On each side of a crane's carriage, two M18 x 1 photocells need a holder, 240 a year in all. From the carriage's middle, a 30 mm square tube hoop has its back face 675 mm along the aisle. Its top's centreline runs at 860 mm height and curves down between 360 and 450 mm out. One photocell looks along the load's side, which lies 550 mm out, at a reflector 570 mm out and 840 mm high. The other must see whether a pallet already stands in the rack: its face is 800 mm out and spans 550 mm either way along the aisle. Rack steel passes 702 mm out.

Both photocells stand further along the aisle than the stored pallet reaches. A beam straight across would miss it, so the second one has to look aslant.

One strip of 4 mm S235 does both jobs. It is welded flat on the hoop's back face, and its straight part holds the first photocell 570 mm out. Past 598 mm it is bent by 30°, and the second photocell sits 30 mm along that leg. Its beam crosses 178 mm to the pallet's face while running back 308 mm, and lands 385 mm from the middle, well inside the 550.

The tip ends 643 mm out, 59 mm short of the rack. The strip is 50 mm high, and its M18 x 1 threads lie at mid-height. So the same piece, turned over, serves the other side.

CAD program (build123d, mm):

```python
"""Photocell arm. One photocell looks along the load's side; the other, on the bent leg, aslant into the place that the forks serve.

x runs outward from the carriage's middle. y = 0 is the hoop's back face, 675 along the aisle, and z = 0 the strip's mid-height, 840 high.
"""

import math
from build123d import *

SENSOR_THREAD = 18  # IEC 60947-5-2 barrel M18 x 1
EYE_ARM_ROOT = 350
EYE_ARM_X = 598
EYE_ARM_H = 50
EYE_ARM_T = 4
EYE_ARM_BEND = 6
EYE_ARM_LEG = 52
BAY_EYE_ANGLE, BAY_EYE_OUT = 30, 30
OVERHANG_X = 570
RIGHT = (1, 0, 0)
AFT = (0, 1, 0)


def flat(x=0, y=0, z=0, turn=0):
    return Location((x, y, z), (0, 0, turn))


def aimed(at, z, x=None):
    """A place whose own z points along z."""
    return Plane(at, x_dir=x or (AFT if abs(z[0]) > 0.9 else RIGHT), z_dir=z).location


def drill(d, depth, places):
    """Holes that enter at each place and run against its z."""
    with Locations(*places):
        Cylinder(d / 2, depth, align=(Align.CENTER, Align.CENTER, Align.MAX), mode=Mode.SUBTRACT)


EYE_LEG = flat(EYE_ARM_X, turn=BAY_EYE_ANGLE)
EYES = [aimed((OVERHANG_X, EYE_ARM_T, 0), AFT), EYE_LEG * aimed((BAY_EYE_OUT, EYE_ARM_T, 0), AFT)]

t = EYE_ARM_T
knees = [(EYE_ARM_X, 0), (EYE_ARM_X - t * math.tan(math.radians(BAY_EYE_ANGLE / 2)), t)]
tip = [tuple((EYE_LEG * Pos(EYE_ARM_LEG, y)).position)[:2] for y in (0, t)]
with BuildPart() as arm:
    with BuildSketch() as section:
        Polygon((EYE_ARM_ROOT, 0), knees[0], *tip, knees[1], (EYE_ARM_ROOT, t), align=None)
        for knee, radius in zip(knees, (EYE_ARM_BEND + t, EYE_ARM_BEND)):
            fillet(section.vertices().sort_by_distance((*knee, 0))[0], radius)
    extrude(amount=EYE_ARM_H / 2, both=True)
    drill(SENSOR_THREAD, t, EYES)

result = arm.part
```
